The robot's bumper needs an extension on its right that covers the wheel and lets a post glance off. Datum: the end face of the steel bumper bar, 183 mm right of the robot's centre.

The bar is hollow: 64 high outside, 60 inside, with 26 of depth inside behind a 2 mm front wall. The bends at its front have an inside radius of 3. Inside it is free for 55 mm. It has 4.5 mm holes in top and bottom, 9 and 35 inboard of its end and 17 behind its front face.

The arm must reach 119 outboard. The worst load is 700 N straight back on its tip. It is outdoors, in plain view, and part of a robot that is already heavy. 100 a year.

Weight counts and the arm isn't welded, so I mill it from a 6061-T6 block. A tenon 43 mm long and 59.4 high fits in the bar between its flanges, with four M4 threads, two above and two below. At the full 60 it would have no play in height, and paint or a bend 0.3 mm out would keep it from going in. So it has 0.3 above and below, and shims at the screws, stuck on before it goes in, fill what gap is left.

Outside the bar, the front sweeps back 46 mm over the 119, about 21°, to let a post slide off. That works only with friction below tan 21° = 0.39; dry aluminium on steel has about 0.45 to 0.6, so the bare arm can catch. So I face the whole sloping front with self-adhesive UHMW polyethylene, 1 mm thick and black against sunlight, with friction of about 0.2. It adds 6 g, and its edge beside the bar is bevelled so that nothing catches under it. The top stays level and the underside rises 33 mm to the tip.

Three pockets in the back, and one in the tenon, take out weight. They have 11 mm corners for a stout cutter and leave at least 2.6 mm of front wall. The load bends the root with 83 N m; the pocketed sections stay near 30 MPa.

The screws work harder. With pairs only 26 mm apart, each outer one takes about 2.1 kN in shear, so this joint is to be load-tested.

The part in FreeCAD (millimetres):

```python
"""Right bumper arm, drawn in its place on the robot: x points left from the robot's centre, y to its rear, z up from the ground.

The bar's end face lies at x = -183, its front face at y = -439 and its underside at z = 260. The left arm is drawn first, and mirrored.
"""

import math
import FreeCAD as App
import Part
from FreeCAD import Vector

PITCH = {3: 0.5, 4: 0.7, 5: 0.8, 6: 1, 8: 1.25}
SHEET = 2
BUMPER_FRONT, BUMPER_DEPTH, BUMPER_HALF, BUMPER_BOTTOM, BUMPER_TOP = -439, 28, 183, 260, 324
BUMPER_BACK = BUMPER_FRONT + BUMPER_DEPTH
TIP_X, TIP_FRONT, TIP_BACK, TIP_BOTTOM = 302, -393, -362, 293  # of the bare metal; 1 mm of UHMW polyethylene is stuck on the sloping front
TENON_X, TENON_FRONT, TENON_PLAY, TENON_SCREWS = 140, -434, 0.3, [(148, -422), (174, -422)]
ARM_POCKETS, ARM_POCKET_L = (204, 240, 276), 32
X, Y, Z = Vector(1, 0, 0), Vector(0, 1, 0), Vector(0, 0, 1)


def outline(points):
    """A closed face through points; a third number rounds that corner."""
    at = [Vector(p[0], p[1], 0) for p in points]
    corners = []
    for i, p in enumerate(points):
        radius = p[2] if len(p) > 2 else 0
        a, b = (at[i - 1] - at[i]).normalize(), (at[(i + 1) % len(at)] - at[i]).normalize()
        half = a.getAngle(b) / 2
        back = radius / math.tan(half)
        middle = at[i] + (a + b).normalize() * (radius / math.sin(half) - radius) if radius else None
        corners.append((at[i] + a * back, middle, at[i] + b * back))
    edges = []
    for (start, middle, end), (following, _, _) in zip(corners, corners[1:] + corners[:1]):
        if middle is not None:
            edges.append(Part.Arc(start, middle, end).toShape())
        if (following - end).Length > 1e-6:
            edges.append(Part.LineSegment(end, following).toShape())
    return Part.Face(Part.Wire(edges))


def rect(w, h, r=0, at=(0, 0)):
    return [(at[0] + a * w / 2, at[1] + b * h / 2, r) for a, b in ((-1, -1), (1, -1), (1, 1), (-1, 1))]


def prism(along, points, start, end):
    """Extrudes an outline from start to end along Y or Z; points are (x, z) or (x, y)."""
    face = outline(points)
    if along is Y:
        face.rotate(Vector(0, 0, 0), X, 90)
    face.translate(along * start)
    return face.extrude(along * (end - start))


def tap(part, places, way, size, depth):
    """A blind thread; its core runs three pitches deeper."""
    for place in places:
        part = part.cut(Part.makeCylinder(size / 2, depth, place, way))
        part = part.cut(Part.makeCylinder((size - PITCH[size]) / 2, depth + 3 * PITCH[size], place, way))
    return part


def arm_pocket(middle):
    """The outline and the floor of a pocket in the arm's back."""
    share = (middle + ARM_POCKET_L / 2 - BUMPER_HALF) / (TIP_X - BUMPER_HALF)
    bottom, top = round(BUMPER_BOTTOM + share * (TIP_BOTTOM - BUMPER_BOTTOM)) + 4, BUMPER_TOP - 4
    return rect(ARM_POCKET_L, top - bottom, 11, (middle, (top + bottom) / 2)), round(BUMPER_FRONT + share * (TIP_FRONT - BUMPER_FRONT)) + 3


def make_left_bumper_arm():
    root, back, tenon = BUMPER_HALF + TENON_PLAY, BUMPER_BACK - TENON_PLAY, TENON_X
    bottom, top = BUMPER_BOTTOM + SHEET + TENON_PLAY, BUMPER_TOP - SHEET - TENON_PLAY  # of the tenon; shims at the screws fill the play
    part = prism(Z, [(tenon, TENON_FRONT), (root, TENON_FRONT), (root, BUMPER_FRONT), (TIP_X, TIP_FRONT), (TIP_X, TIP_BACK), (root, back, 12), (tenon, back)], BUMPER_BOTTOM, BUMPER_TOP)
    side = [(tenon, bottom), (root, bottom), (root, BUMPER_BOTTOM), (TIP_X, TIP_BOTTOM), (TIP_X, BUMPER_TOP), (root, BUMPER_TOP), (root, top), (tenon, top)]
    part = part.common(prism(Y, side, BUMPER_FRONT, TIP_BACK))
    for pocket, floor in map(arm_pocket, ARM_POCKETS):
        part = part.cut(prism(Y, pocket, floor, TIP_BACK))
    part = part.cut(prism(Y, rect(ARM_POCKET_L, 28, 11, ((tenon + root) / 2, (BUMPER_BOTTOM + BUMPER_TOP) / 2)), arm_pocket(ARM_POCKETS[0])[1], back))
    part = tap(part, [Vector(x, y, top) for x, y in TENON_SCREWS], -Z, 4, 12)
    part = tap(part, [Vector(x, y, bottom) for x, y in TENON_SCREWS], Z, 4, 12)
    return part.removeSplitter()


def make_right_bumper_arm():
    return make_left_bumper_arm().mirror(Vector(0, 0, 0), X)


result = make_right_bumper_arm()
Part.show(result)
```
